This part takes the current, 1 A at most, from the battery's last plus pole to a fuse above the battery bay. It sits on the bay's rear wall. Take x to the right from the wall's middle, as seen from the cells, and y up from the ground on which the robot stands, in millimetres.

The cell's pip, at least 1.0 high, arrives at (-7.3, 26.9). A shoulder beside it stands 2.0 off the wall, and the contact has to lie 0.6 behind that so that a reversed cell stays dead. The wall offers a slot 0.45 thick from x -11.8 to -1.5, open below and closed at y 31.7. Over it a slit 3.6 wide and 0.6 thick, centred at x -7.3, leads through the bay's roof, which ends at y 35.7. The fuse's leg, a 0.5 wire, comes down to y 37.5 at x -7.3. Another live plate ends at y 20.6 below. The cell presses with up to 8.5 N. Quantity: 20,000 a year.

A flat plate with a tongue does the whole job without a wire inside the bay. It is stamped from 0.4 mm steel, to suit the slot, and nickel plated so that it solders well and doesn't rust.

The plate fills the slot's width and starts at y 22.1, 1.5 mm above its live neighbour. A dome 1 mm high meets the pip; with the sheet it stands 1.4 mm off the wall, the 0.6 mm behind the shoulder that was asked for.

The tab is 3.2 mm wide, so it passes the slit with 0.2 mm a side, and its clipped corners find the way in. It ends at y 40.5, which gives the fuse's leg 3 mm to lie along. A 1.1 mm hole there lets solder grip through the sheet.

The plate's top edge stops at the slot's end. Two saw teeth on each side bite 0.15 mm into the plastic, so pulling a cell out doesn't bring the plate with it.

The part in FreeCAD (millimetres):

```python
"""Plus terminal. Its solder tab stands up through the bay's roof."""

import math
import FreeCAD as App
import Part
from FreeCAD import Vector

FLOOR_Z = 3.5
CELL_Y = 7.3
DOOR_THICK = 1.5
DOOR_TOP = FLOOR_Z + DOOR_THICK
CELL_Z = (DOOR_TOP + CELL_Y, DOOR_TOP + 3 * CELL_Y)
PLATE_T = 0.4
PLATE_HALF = 4.8
UPPER_EDGES = (-11.8, 13.2)
PLATE_GAP = 1.5  # from the bay's middle to a plate that serves one side
BARB = 0.3
BARB_BITE = 0.15
PLUS_DOME = (3, 1)  # diameter of the top, height
TERMINAL_TAB = 3.2
TERMINAL_HOLE = 1.1
TERMINAL_TOP = 40.5


def tan(degrees):
    return math.tan(math.radians(degrees))


UPPER_YS = (CELL_Z[1] - PLATE_HALF, CELL_Z[1] + PLATE_HALF)


def post(x, y, d, root, tip, draft):
    """A round boss or core pin from the level root up to the level tip, d across at the tip, with draft."""
    long = tip - root
    return Part.makeCone(d / 2 + long * tan(draft), d / 2, long, Vector(x, y, root))


def both(half, about=0):
    return about - half, about + half


def barbed(x, way, top):
    """An edge at x that faces way along X, from below up to top: two saw teeth bite into its slot when it is drawn back down."""
    crest, root = x + way * BARB_BITE, x + way * (BARB_BITE - BARB)
    return [(root, top - 2.6), (crest, top - 2.6), (crest, top - 2.3), (root, top - 1.4), (root, top - 1.2), (crest, top - 1.2), (crest, top - 0.9), (root, top)]


def plate_outline(edges, ys, between=()):
    """A plate with both edges barbed; between: further corners of its top edge, from right to left."""
    left, right = barbed(edges[0], -1, ys[1]), barbed(edges[1], 1, ys[1])
    return [(left[0][0], ys[0]), (right[0][0], ys[0]), *right, *between, *left[::-1]]


def solder_tab(x, foot):
    left, right = both(TERMINAL_TAB / 2, x)
    return [(right, foot), (right, TERMINAL_TOP - 0.6), (right - 0.6, TERMINAL_TOP), (left + 0.6, TERMINAL_TOP), (left, TERMINAL_TOP - 0.6), (left, foot)]


UPPER_DOME = ((-CELL_Y, CELL_Z[1]), PLUS_DOME)
PLUS_TERMINAL = (plate_outline((UPPER_EDGES[0], -PLATE_GAP), UPPER_YS, solder_tab(-CELL_Y, UPPER_YS[1])), (UPPER_DOME,), ((-CELL_Y, TERMINAL_TOP - TERMINAL_TAB / 2),))


def contact_plate(outline, embosses, holes):
    points = [Vector(x, y, 0) for x, y in outline]
    part = Part.Face(Part.makePolygon(points + points[:1])).extrude(Vector(0, 0, PLATE_T))
    for x, y in holes:
        part = part.cut(Part.makeCylinder(TERMINAL_HOLE / 2, PLATE_T, Vector(x, y, 0)))
    for (x, y), (d, high) in embosses:
        part = part.fuse(post(x, y, d, PLATE_T, PLATE_T + high, draft=45))
        part = part.cut(post(x, y, d, 0, high, draft=45))
    return part.removeSplitter()


result = contact_plate(*PLUS_TERMINAL)
Part.show(result)
```
